A tracked sprayer rolls on these: twelve on the ground runs and two carrying the top runs, so 2,100 a year. Dimensions are from the belt's centre line, the same to both sides.

- **Belt:** guide lugs 20 mm high fill the middle, out to 32 mm. Beyond them the running face is flat, to 90 mm. The axle is 54 mm above that face, and the rubber gives about 1 mm.
- **Axle:** fixed, with 26 mm shoulders at ±38 mm. A 6204 bearing (20 × 47 × 14) sits against each, followed by a 26 × 47 × 7 lip seal.
- **Room:** the beam's walls stand at ±64 mm.
- **Load:** 2,650 N when a stone lifts the machine; about 180 rpm.

It works in wet soil, grit and spray chemicals. Cost per piece matters, because hirers wear these out.

The guide lugs decide the form: two rims, 20 mm wide, run on the flat faces from 35 to 55 mm, 3 mm clear of the lugs. Each rim is centred at 45 mm, exactly over its bearing, so the load goes straight in and doesn't bend the hub. The rims are 110 mm across; their radius is 1 mm more than the axle's height asks, to match the rubber's give.

With 2,100 a year, one moulding of PA6-GF30 pays for its tool, and it can't rust. The mould parts in a plane through the axis; two slides form the ends and the bore. Walls are about 4 mm, and twelve ribs of 2.6 mm a side join hub and rim.

Moulded seats aren't round enough for bearings, so they are bored to 46.9 mm, a 0.1 mm press fit that also holds the seals. Seats bored in dry mouldings would lose that grip: in wet soil PA6-GF30 grows by 0.2% or more, about 0.1 mm on this bore. So the mouldings first soak in hot water until they gain no more weight, and are bored then; drying only tightens the fit. The hub ends at 60 mm, 4 mm from the beam.

The model, in build123d:

```python
"""Road wheel."""

import math
from build123d import *

EDGE = 0.5  # lead-in chamfer of the bored seats
WHEEL_D, RIM_X, RIM_W, WHEEL_WALL, WHEEL_RIB, WHEEL_RIBS = 110, 35, 20, 4, 2.6, 12  # twin rims, moulded in one piece
SMALL_BEARING = (20, 47, 14)
WHEEL_SEAT = SMALL_BEARING[1] - 0.1  # bored after the moulding has soaked in hot water until it gains no more weight
HUB_SHOULDER = 41
WHEEL_SEAL = (26, 47, 7)
HUB_END = 52
HUB_SEAT = HUB_END - SMALL_BEARING[2]
HUB_LIP = HUB_END + WHEEL_SEAL[2] + 1


def both_halves(right):
    return right + [(-x, y) for x, y in right[::-1]]


WHEEL_LEAN = math.tan(math.radians(1))
WHEEL_OUTSIDE = [(HUB_SHOULDER / 2 + WHEEL_WALL - 0.5, 0), (HUB_SHOULDER / 2 + WHEEL_WALL - 0.5, RIM_X - 1), (WHEEL_D / 2, RIM_X), (WHEEL_D / 2, RIM_X + RIM_W - 1), (WHEEL_D / 2 - 1, RIM_X + RIM_W)]  # radius and z of barrel, web and tread
stock = 0

end, web, rim, hub, seat = RIM_X + RIM_W, RIM_X + WHEEL_WALL, WHEEL_D / 2 - WHEEL_WALL, WHEEL_SEAT / 2 + WHEEL_WALL, WHEEL_SEAT / 2 - stock
with BuildPart() as wheel:
    with BuildSketch(Plane.XZ) as section:
        Polygon(*WHEEL_OUTSIDE, (rim + (end - web) * WHEEL_LEAN, end), (rim, web), (hub, web - 1), (hub - (HUB_LIP - web) * WHEEL_LEAN, HUB_LIP), (seat + EDGE, HUB_LIP), (seat, HUB_LIP - EDGE),
                (seat, HUB_SEAT), (HUB_SHOULDER / 2, HUB_SEAT), (HUB_SHOULDER / 2 - HUB_SEAT * WHEEL_LEAN, 0), align=None)
        fillet(section.vertices().filter_by(lambda v: RIM_X - 2 < v.Y < web + 1 and v.X > seat + 0.2), 1.5)
    revolve(axis=Axis.Z)
    with BuildSketch(*[Plane.YZ.rotated((0, 0, (k + 0.5) * 360 / WHEEL_RIBS)).offset(hub - 2) for k in range(WHEEL_RIBS)]):
        Polygon(*both_halves([(WHEEL_RIB / 2, web - 2), (WHEEL_RIB / 2 - (end - web) * WHEEL_LEAN, end - 2)]), align=None)
    extrude(amount=rim - hub + 4)
    mirror(about=Plane.XY)

result = wheel.part
```
